Carries a linear module's load on two ball rows and takes the screw's thrust. Millimetres from bed, centreline and mid-length:
- Body channel: 49 wide from 7 to 48 high, narrowing to 37 at 59; top 62.5.
- Ball rows: 4 mm balls at ±24, 14.5 high, returning at ±12. End caps: M3 at ±3.5, 14.5 high; 2.4 pegs at ±7.5, 18 high.
- Nut: axis 41 high, body 28 x 47, four M5 on a 38 circle.
- Tooling plate, 76.5 high: M6 on 75 x 65, two 5 mm dowels 65 apart.
- Seal strip, 50 wide, passes through 71 high, on shoes seated 66 high at ±20.5 (2.8 pegs, 24 apart).
- Top cover, underside 73: M3 on 37.5 x 65. End covers: M3 on 89 x 65, from below.
- Sensor flag: two M3, 8 apart, 67 high, on one side.
- One side grease point.
- Load: 41 kg (400 N), 50 off centre; thrust 1,025 N.
- 2,000 a year.

Hard ball tracks, a nut bore and a passage for the strip have to meet in one stiff piece. It is investment cast in 16MnCr5 with the bore and shelves formed, then milled. The tracks are case hardened and ground; the threads stay soft.

The body is 47 mm wide and the neck 35 mm, 1 mm clear of the channel on each side. Side walls 53 mm apart carry the load past the strip to six pads.

A 6.5 mm bridge joins walls and neck. The off-centre load puts 508 N on one wall, 15 mm from the neck. Taking only the 32 mm long bridge, the stress is 508 x 15 / 225 = 34 MPa.

The floor steps down to 66 mm for the shoes and to 62.5 mm at the ends for the strip's ramps. Grease runs from the side port to a gallery round the nut, and down two drillings to the ball returns.

CAD program (CadQuery, mm):

```python
"""Slider."""

from math import copysign, pi, sin, sqrt
import cadquery as cq

AXIS_Z = 41
SCREW_D = 16
PITCH = {3: 0.5, 4: 0.7, 5: 0.8, 6: 1}
NUT_THREAD, CAP_THREAD, EAR_THREAD, FLAG_THREAD, PORT_THREAD, PLUG_THREAD = 12, 6, 4.5, 5, 9, 4
TOP_Z = 62.5
INNER_Y, FLOOR_Z, MOUTH_Y, HAUNCH_Z = 24.5, 7, 18.5, (48, 59)
BALL_D = 4
RACE_Y = 24
RACE_Z = 14.5
TURN_R = 6
GROOVE_R, CONTACT, PRELOAD, RETURN_D = 2.12, 45, 0.004, 4.4  # gothic arch; the balls are graded oversize by the preload
RUN_IN = [(0, 0.2), (2, 0.02), (8, 0)]  # entry ramp and crown of a groove: distance from its end, extra depth
RETURN_Y = RACE_Y - 2 * TURN_R
CAP_HOLES = [(s * 3.5, RACE_Z) for s in (-1, 1)]
CAP_PEGS, CAP_PEG_D, CAP_PEG_DEPTH = [(s * 7.5, RACE_Z + 3.5) for s in (-1, 1)], 2.5, 4
SLIDER_L = 94
TABLE_Y = 38.5
TABLE_Z = 63.5
WALL_Z = 73
PAD_Z = 76.5
FACE_X, ROOT_R = SLIDER_L / 2, 1
BODY_Y, BODY_Z, NECK_Y, NECK_Z = INNER_Y - 1, FLOOR_Z + 1, MOUTH_Y - 1, HAUNCH_Z[0] - 0.5
PAD_L = 16
PAD_W = 12
PAD_R = 1
PAD_PITCH = 37.5
PAD_Y = 32.5
CHANNEL_Y, BRIDGE_X, BRIDGE_Z, SHELF_X, SHELF_Z, SHELF_R = PAD_Y - PAD_W / 2, 16, 70, 34, 66, 3.5
LOAD_HOLES = [(i * PAD_PITCH, s * PAD_Y) for i in (-1, 1) for s in (-1, 1)]
DOWEL_HOLES, DOWEL_D, DOWEL_DEPTH = [(0, s * PAD_Y) for s in (-1, 1)], 5, 5
COVER_HOLES = [(x / 2, y) for x, y in LOAD_HOLES]
EAR_X, EAR_L, EAR_W, EAR_T, EAR_R = 44.5, 6, 9, 2.5, 1.3
PORT_X, PORT_Z, PORT_D, PORT_DEPTH, DUCT_D = -13, 67.5, 6, 3.5, 2.5
CROSS_DUCT, GALLERY_D, GALLERY_W, FEED_D = TABLE_Y - RETURN_Y + 2, 31, 4, 3
FLAG_HOLES = [(s * 4, 67) for s in (-1, 1)]
SHOE_X = 20.5
SHOE_PEGS = [(0, -12), (0, 12)]
SHOE_PEG_D = 3
SHOE_PEG_DEPTH = 5
LEAD_IN = 0.6
NUT_D = 28
NUT_L = 47
NUT_CIRCLE = 38
NUT_SEAT = NUT_L + 1


def mirrored(half):
    """A whole section from its +y half."""
    return half + [(-y, *rest) for y, *rest in reversed(half)]


def square(circle):
    """Four holes at 45 degrees on a circle about a shaft."""
    a = circle / 2 * sin(pi / 4)
    return [(s * a, AXIS_Z + t * a) for s in (-1, 1) for t in (-1, 1)]


def on_x(x):
    return cq.Workplane("YZ", origin=(x, 0, 0))


def on_y(y):
    return cq.Workplane("XZ", origin=(0, y, 0))


def on_z(z):
    return cq.Workplane("XY", origin=(0, 0, z))


def drill(plane, points, d, depth):
    """Drills for a row of holes; the sign of the depth is taken along the plane's normal."""
    return plane.pushPoints(points).circle(d / 2).extrude(depth)


def tap(plane, points, d, depth):
    core_depth = depth + copysign(3 * PITCH[d], depth)
    return drill(plane, points, d, depth).union(drill(plane, points, d - PITCH[d], core_depth))


AXIS = [(0, AXIS_Z)]
NUT_HOLES = square(NUT_CIRCLE)
RETURNS = [(s * RETURN_Y, RACE_Z) for s in (-1, 1)]
DUCTS = [(PORT_X, y) for y, z in RETURNS]
EAR_HOLES = [(i * EAR_X, s * PAD_Y) for i in (-1, 1) for s in (-1, 1)]
SHOE_HOLES = [(i * SHOE_X, y) for i in (-1, 1) for x, y in SHOE_PEGS]


def arch(x, extra=0):
    """The gothic section round a ball: four arcs, each struck from beyond its centre, touch it at the contact angle."""
    beyond = GROOVE_R - (BALL_D - PRELOAD) / 2
    r = GROOVE_R + extra
    a = beyond * sin(CONTACT * pi / 180)
    tip = sqrt(r**2 - a**2) - a
    mid = (r - beyond) * sin(CONTACT * pi / 180)
    return (
        on_x(x)
        .moveTo(tip, 0)
        .threePointArc((mid, mid), (0, tip))
        .threePointArc((-mid, mid), (-tip, 0))
        .threePointArc((-mid, -mid), (0, -tip))
        .threePointArc((mid, -mid), (tip, 0))
        .close()
    )


def ball_track(length):
    """The room for a row of balls along x, eased at both ends."""
    sections = [arch(length / 2 - distance, extra).val() for distance, extra in RUN_IN]
    ramp = cq.Workplane(obj=cq.Solid.makeLoft(sections, True))
    straight = length / 2 - RUN_IN[-1][0]
    return arch(-straight).extrude(2 * straight).union(ramp).union(ramp.mirror("YZ"))


def slider_casting():
    body = (
        on_x(-FACE_X)
        .polyline(mirrored([(BODY_Y, BODY_Z), (BODY_Y, NECK_Z), (NECK_Y, NECK_Z), (NECK_Y, TABLE_Z), (TABLE_Y, TABLE_Z),
                            (TABLE_Y, PAD_Z), (CHANNEL_Y, PAD_Z), (CHANNEL_Y, BRIDGE_Z)]))
        .close()
        .extrude(SLIDER_L)
        .edges("|X")
        .filter(lambda e: abs(abs(e.Center().y) - NECK_Y) < 1e-4 or abs(e.Center().z - BRIDGE_Z) < 1e-4)
        .fillet(ROOT_R)
    )
    for x, z in (BRIDGE_X, SHELF_Z), (SHELF_X, TOP_Z):  # shelves for the shoes, and room for the strip's ramps
        step = (
            on_z(z)
            .pushPoints([(-FACE_X, 0), (FACE_X, 0)])
            .rect(2 * (FACE_X - x), 2 * CHANNEL_Y)
            .extrude(WALL_Z - z)
            .edges("|Z")
            .fillet(SHELF_R)
            .faces("<Z")
            .edges()
            .fillet(ROOT_R / 2)
        )
        body = body.cut(step)
    return (
        body
        .cut(drill(on_x(-FACE_X), AXIS, NUT_D, NUT_SEAT))  # nut housing 16
        .cut(drill(on_x(-FACE_X), AXIS, SCREW_D + 4, SLIDER_L))
        .cut(drill(on_x(-FACE_X), [(0, AXIS_Z + NUT_D / 2)], FEED_D, NUT_SEAT))  # leads grease to the nut's open tail
    )


slider = slider_casting()
slider = slider.cut(cq.Workplane(obj=cq.Solid.makeCone(
    NUT_D / 2 + LEAD_IN, NUT_D / 2, LEAD_IN, cq.Vector(-FACE_X, 0, AXIS_Z), cq.Vector(1, 0, 0))))

for y in (-RACE_Y, RACE_Y):  # ball grooves
    slider = slider.cut(ball_track(SLIDER_L).translate((0, y, RACE_Z)))

# six pads stand above the side walls
pads = (
    on_z(WALL_Z)
    .pushPoints(LOAD_HOLES + DOWEL_HOLES)
    .rect(PAD_L, PAD_W)
    .extrude(PAD_Z - WALL_Z)
    .edges("|Z")
    .fillet(PAD_R)
)
slider = slider.cut(on_z(WALL_Z).rect(SLIDER_L, 2 * TABLE_Y).extrude(PAD_Z - WALL_Z).cut(pads))

# pockets for the end covers' ears
ears = (
    on_z(TABLE_Z)
    .pushPoints([(i * FACE_X, s * PAD_Y) for i in (-1, 1) for s in (-1, 1)])
    .box(2 * EAR_L, EAR_W, 2 * EAR_T)
    .edges("|X")
    .fillet(EAR_R)
)
slider = slider.cut(ears)

slider = (
    slider
    .cut(drill(on_z(PAD_Z), LOAD_HOLES, 6, TABLE_Z - PAD_Z))  # M6
    .cut(drill(on_z(PAD_Z), DOWEL_HOLES, DOWEL_D, -DOWEL_DEPTH))  # ISO 2338 dowels
    .cut(drill(on_z(WALL_Z), COVER_HOLES, 3, TABLE_Z - WALL_Z))
    .cut(drill(on_z(SHELF_Z), SHOE_HOLES, SHOE_PEG_D, -SHOE_PEG_DEPTH))
    .cut(tap(on_z(TABLE_Z + EAR_T), EAR_HOLES, 3, EAR_THREAD))
    .cut(tap(on_y(-TABLE_Y), FLAG_HOLES, 3, -FLAG_THREAD))
    .cut(tap(on_x(-FACE_X), NUT_HOLES, 5, NUT_THREAD))
    .cut(drill(on_x(-FACE_X), RETURNS, RETURN_D, SLIDER_L))
)
for x, way in (-FACE_X, 1), (FACE_X, -1):
    slider = slider.cut(tap(on_x(x), CAP_HOLES, 3, way * CAP_THREAD))
    slider = slider.cut(drill(on_x(x), CAP_PEGS, CAP_PEG_D, way * CAP_PEG_DEPTH))

port = [(PORT_X, PORT_Z)]  # grease goes round the nut in a gallery and down to both returns
slider = (
    slider
    .cut(drill(on_x(PORT_X - GALLERY_W / 2), AXIS, GALLERY_D, GALLERY_W))
    .cut(drill(on_y(-TABLE_Y), port, PORT_D, -PORT_DEPTH))
    .cut(tap(on_y(-TABLE_Y), port, 4, -PORT_THREAD))
    .cut(drill(on_y(-TABLE_Y), port, DUCT_D, -CROSS_DUCT))
    .cut(drill(on_z(BODY_Z), DUCTS[:1], DUCT_D, PORT_Z - BODY_Z))
    .cut(drill(on_z(BODY_Z), DUCTS[1:], DUCT_D, AXIS_Z - BODY_Z))
    .cut(drill(on_z(BODY_Z), DUCTS, 3, PLUG_THREAD))
)

result = slider
```
